- Sits between a regulator's setting screw and its coil spring, so that turning the screw squeezes the spring without twisting it.
- Take the screw's end face as zero and measure down.
- Screw: silver-plated stainless steel, with a flat end 3.4 mm across. It turns six times and advances 6 mm.
- Spring: 14 mm outside, 10 mm inside, 2 mm wire, upper end at 2.5 mm. Its force rises from 6 to 143 N.
- Bonnet: a 15 mm bore surrounds screw end and spring. It is lowered over the button after the button has been set on the spring.
- Dry air, -10 to 60 °C, no contact with the process gas.
- Production is 1,000 a year.

The screw's end turns under load on this part, so the two metals must not seize. Brass C360 runs well against silvered stainless steel and turns quickly from bar.

The screw rubs within 1.7 mm of the axis, while the spring grips at 6 mm radius. The spring's friction therefore has the longer lever, and the button stands still while the screw turns. Pressure at the screw's end is 143 N / 9.1 mm² = 16 MPa.

A 14.8 mm disc slides in the 15 mm bore with 0.1 mm a side, which keeps the spring's upper end central. A 9.5 mm peg, 2.5 mm long, enters the coil with 0.25 mm a side. The disc is 2.5 mm thick. With the peg it is 5 mm thick at the centre, where the screw presses 4.3 mm inside the spring's line. Each half of the button carries 72 N, so bending there is about 72 N × 4.3 mm / 44 mm³ = 7 MPa.

Chamfers of 0.6 mm help the bonnet slip over the disc and the peg enter the spring.

The model, in OpenSCAD:

```openscad
// Spring button, drawn upside down: z = 0 is the face under the screw, and the peg points up.

$fn = 96;

LEAD = 0.6;
PLAY = 0.2;
DISC_H = 2.5;
SPRING_PEG_D = 9.5;
SPRING_ROOM_D = 15;

disc_r = (SPRING_ROOM_D - PLAY) / 2;
peg_r = SPRING_PEG_D / 2;

rotate_extrude()
    polygon([
        [0, 0],
        [disc_r - LEAD, 0],
        [disc_r, LEAD],
        [disc_r, DISC_H],
        [peg_r, DISC_H],
        [peg_r, 2 * DISC_H - LEAD],
        [peg_r - LEAD, 2 * DISC_H],
        [0, 2 * DISC_H]
    ]);
```
